Design the arm that joins the right side, as seen from the front, of a robot's lift-up front hood to its hinge. Measured from the hinge axis, the hood offers two M4 threaded bosses whose seats face rearward in a vertical plane 30 mm behind it, 8 and 35 mm below it, and about 15 mm outboard of the hinge barrel's end; their screws enter from behind. The hinge's knurled 6 mm shaft starts 1 mm outboard of the barrel, is 4 mm long there, and resists turning with 2 N m, so it must not slip in the arm. A fixed 6 mm pin, 24.6 mm ahead of the axis and 5.9 mm below it, has to stop the hood at 80 degrees. A cleaner pushing too far puts about 7 N m on this arm. It works indoors; 300 are needed a year.

The hinge wants a plate across its axis and the bosses want one facing them, so a single right-angle bend in 3 mm steel serves both. The blank is laser-cut, the shaft hole reamed to 6 mm for the knurl to press into, and the part zinc-plated.

- The flange is 45 mm high, which takes both bosses with 9 mm beyond each screw centre.
- Its holes are 5.5 mm for M4 screws, to allow for the place of the bosses.
- The ear keeps 4.5 mm of steel round the shaft.
- The front edge is straight and leans at 68 degrees, 5 mm from the axis. Turned through 80 degrees, it lies against the pin 24 mm along from the hinge, so the arm is its own stop. There 7 N m becomes about 290 N on the edge.

CAD program (CadQuery, mm):

```python
"""Right hood arm. The hood's two bosses are screwed to its flange; its ear is pressed on the hinge's shaft.

Drawn where it sits in the robot with the hood shut: the origin lies on the floor, midway between the drive wheels; -Y is ahead, +X outboard and Z up.
The hinge axis runs along X at Y = -244, Z = 259, and the hinge barrel ends at X = 232.
"""

import math
import cadquery as cq

WALL = 3  # formed shells
HOOD_HALF = 267
HOOD_REAR = -215
HOOD_DRAFT = 3


def cos(degrees):
    return math.cos(math.radians(degrees))


def sin(degrees):
    return math.sin(math.radians(degrees))


def tan(degrees):
    return math.tan(math.radians(degrees))


BOSS_REACH = 17
BOSS_CROWN, BOSS_APEX = 50, 4  # radius of its foot, and height of that radius's centre
SHELL_HOLE = 5.5
STEEL_T = 3
BEND_R = 4
BASE_FRONT = HOOD_REAR + 1
HOOD_BRACKET_X = 218
HOOD_BOSS_ZS = (224, 251)
HINGE_Y = -244
HINGE_Z = 259
HINGE_EAR = 8
HINGE_L = 14
HINGE_SHAFT = 6
HOOD_ARM_SLOPE = 68
HOOD_ARM_EDGE = 5
HOOD_ARM_X = HOOD_BRACKET_X + HINGE_L + 1
STAY_X = 257


def arm_edge(along):
    """A point (y, z) on the hood arm's front edge."""
    slope, across = HOOD_ARM_SLOPE, HOOD_ARM_EDGE
    return HINGE_Y + along * cos(slope) - across * sin(slope), HINGE_Z - along * sin(slope) - across * cos(slope)


def boss_screw_x():
    """The X of the screws in the hood's right bosses, whose feet meet the drafted side of the hood."""
    rise = BOSS_APEX + BOSS_CROWN * sin(HOOD_DRAFT)
    wall = HOOD_HALF - WALL + (BASE_FRONT - rise - HOOD_REAR) * tan(HOOD_DRAFT)
    return wall + BOSS_CROWN * (1 - cos(HOOD_DRAFT)) - BOSS_REACH


low, high = HOOD_BOSS_ZS[0] - 9, HOOD_BOSS_ZS[1] + 9
middle = (low + high) / 2
screws = [(boss_screw_x(), z) for z in HOOD_BOSS_ZS]

# the bent flange
flange = (
    cq.Workplane("XY", origin=(0, 0, low))
    .polyline([
        (HOOD_ARM_X + STEEL_T, BASE_FRONT - 10),
        (HOOD_ARM_X + STEEL_T, BASE_FRONT),
        (STAY_X, BASE_FRONT),
        (STAY_X, BASE_FRONT + STEEL_T),
        (HOOD_ARM_X, BASE_FRONT + STEEL_T),
        (HOOD_ARM_X, BASE_FRONT - 10),
    ])
    .close()
    .extrude(high - low)
    .edges(cq.selectors.NearestToPointSelector((HOOD_ARM_X + STEEL_T, BASE_FRONT, middle)))
    .fillet(BEND_R)
    .edges(cq.selectors.NearestToPointSelector((HOOD_ARM_X, BASE_FRONT + STEEL_T, middle)))
    .fillet(BEND_R + STEEL_T)
)

# the arm and its ear
arm = (
    cq.Workplane("YZ", origin=(HOOD_ARM_X, 0, 0))
    .polyline([
        (BASE_FRONT - 10, low),
        (BASE_FRONT - 10, high),
        (HINGE_Y + 4, HINGE_Z + 6),
        arm_edge(0),
        arm_edge((arm_edge(0)[1] - low) / sin(HOOD_ARM_SLOPE)),
    ])
    .close()
    .extrude(STEEL_T)
)
ear = (
    cq.Workplane("YZ", origin=(HOOD_ARM_X, HINGE_Y, HINGE_Z))
    .circle(HINGE_EAR - 0.5)
    .extrude(STEEL_T)
)
shaft = (
    cq.Workplane("YZ", origin=(HOOD_ARM_X, HINGE_Y, HINGE_Z))
    .circle(HINGE_SHAFT / 2)
    .extrude(STEEL_T)
)

screw_holes = (
    cq.Workplane("XZ", origin=(0, BASE_FRONT, 0))
    .pushPoints(screws)
    .circle(SHELL_HOLE / 2)
    .extrude(-STEEL_T)
)

result = flange.union(arm.union(ear).cut(shaft)).cut(screw_holes)
```
